Design the handle of a spin coater's glass lid. It also closes the lid's dispensing port, so users unscrew it with gloved, sometimes wet fingers.

Datum is the top of the glass dome, on its axis; the dome's outside radius is 250. The port is closed by a knurled brass cap with an M12 x 1 thread, 15 in diameter and 11 long, that belongs in the handle: it must sit from 5.6 to 16.6 above the datum. A washer 24 in diameter and a nut 14 across flats stand up to 5.1 round the port.

The handle must not press on the glass, and spilled liquid must not stay trapped under it. A vent eyelet, 10 in diameter, sits 54.5 from the axis. The lid weighs 3.5 N. Resist and solvent splashes are wiped off. 150 a year, with no budget for a mould.

A grip that fingers can hook under has undercuts all round, and a mould for it is ruled out. I have it sintered in PA12 powder, hollow side down, and tumbled smooth.

A 72 mm skirt covers washer and nut and stays well inside the eyelet. Its lower edge follows the dome with a 0.5 mm gap, so the brass cap seats on the port and the glass carries no bending load. A notch 5 mm wide drains the skirt.

Above it the body narrows to a waist about 33 mm wide, then widens again into a leaf-shaped top. Fingers lift under that edge, and the long shape gives leverage for unscrewing. The whole is 28 mm high. The brass cap goes into a 15.4 mm socket, 11 deep, which leaves 0.2 mm all round for epoxy. The skirt's wall is 2 mm and the hollow rises to 44 mm across at the socket.

The part in CadQuery (millimetres):

```python
"""Lid knob. Its origin is on the axis, 2.6 below the top of the dome: level with the glass under the skirt's outer edge."""

import math
import cadquery as cq


def polar(radius, angle):
    return radius * math.cos(math.radians(angle)), radius * math.sin(math.radians(angle))


BAND_T, BAND_H, BAND_LIP_D = 0.5, 5.5, 183
DOME_R = 250
GLASS_RIM_TOP = BAND_H - BAND_T
DOME_CENTRE = GLASS_RIM_TOP - math.sqrt(DOME_R**2 - (BAND_LIP_D / 2 - BAND_T) ** 2)
GLASS_HOLE = 16
GLASS_HOLE_TOP = DOME_CENTRE + math.sqrt(DOME_R**2 - (GLASS_HOLE / 2) ** 2)
DISPENSE_L = 20
DISPENSE_SHANK_L = 6.5
LID_RUBBER_T = 1.5
LID_RUBBER_SQUEEZE = 0.3
DISPENSE_Z = GLASS_HOLE_TOP + LID_RUBBER_T - LID_RUBBER_SQUEEZE - DISPENSE_SHANK_L
KNOB_SKIRT_D, KNOB_LIP, KNOB_WALL = 72, 2.7, 2
KNOB_SEAT = DOME_CENTRE + math.sqrt(DOME_R**2 - (KNOB_SKIRT_D / 2) ** 2)
KNOB_H = 28.5
KNOB_CROWN_R = 200
KNOB_EDGE = 0.8
KNOB_ROWS = [  # height, half length, half width, how pointed both ends are, shift along X
    (KNOB_LIP, 35.6, 35.6, 0, 0),
    (6.5, 29.3, 29.3, 0, 0.3),
    (10.5, 23.8, 23.2, 0.1, 1.2),
    (15, 21.5, 18.8, 0.25, 2.4),
    (19.5, 23.3, 16.5, 0.4, 2.5),
    (24, 27.5, 17, 0.5, 0.8),
    (29, 34.5, 19.8, 0.5, -2.5),
]
KNOB_NOTCH_W, KNOB_NOTCH_H, KNOB_NOTCH_ANGLE = 5, 1.9, 218
KNOB_HOLLOW_D = 44
KNOB_GAP = 0.5  # under the skirt, so that the knob does not bend the glass
INSERT_D, INSERT_L, INSERT_PLAY = 15, 11, 0.4  # a blind cap, knurled, and set in epoxy
INSERT_DEPTH = 9
KNOB_HOLLOW_H = DISPENSE_Z + DISPENSE_L - INSERT_DEPTH - KNOB_SEAT


def profile(*points):
    """Half section of a round piece, as (radius, height)."""
    return cq.Workplane("XZ").polyline(points).close()


def leaf(height, long, wide, pointed, shift):
    """A level section of the lid knob: a circle at the skirt, a leaf at the grip."""
    turns = [polar(1, angle) for angle in range(0, 360, 15)]
    points = [cq.Vector(shift + long * c, wide * s * (1 - pointed * c * c), height) for c, s in turns]
    edge = cq.Edge.makeSpline(points, periodic=True, parameters=list(range(len(points) + 1)))
    return cq.Wire.assembleEdges([edge])


skirt = KNOB_SKIRT_D / 2
seat = KNOB_WALL * skirt / math.sqrt(DOME_R**2 - skirt**2)  # the lip's underside follows the dome
hollow = profile(
    (0, -1), (skirt + KNOB_WALL, -1), (skirt + KNOB_WALL, KNOB_GAP - seat), (skirt - KNOB_WALL, KNOB_GAP + seat), (skirt - KNOB_WALL, KNOB_LIP / 2),
    (KNOB_HOLLOW_D / 2, KNOB_HOLLOW_H), (0, KNOB_HOLLOW_H),
).revolve(360, (0, 0, 0), (0, 1, 0))
grip = cq.Workplane(obj=cq.Solid.makeLoft([leaf(*row) for row in KNOB_ROWS]))
crown = cq.Workplane("XZ", origin=(0, 0, KNOB_H - KNOB_CROWN_R)).sphere(KNOB_CROWN_R)
bore = (
    cq.Workplane("XY", origin=(0, 0, KNOB_HOLLOW_H))
    .circle((INSERT_D + INSERT_PLAY) / 2)
    .extrude(INSERT_L)
)
notch = (
    cq.Workplane("XY")
    .box(4 * KNOB_WALL, KNOB_NOTCH_W, 2 * KNOB_NOTCH_H)
    .translate((skirt, 0, 0))
    .rotate((0, 0, 0), (0, 0, 1), KNOB_NOTCH_ANGLE)
)

knob = (
    cq.Workplane("XY")
    .circle(skirt)
    .extrude(KNOB_LIP)
    .union(grip)
    .intersect(crown)
    .cut(hollow)
    .cut(bore)
    .cut(notch)  # drains the skirt
    .faces("%SPHERE")
    .edges()
    .fillet(KNOB_EDGE)
)

result = knob
```
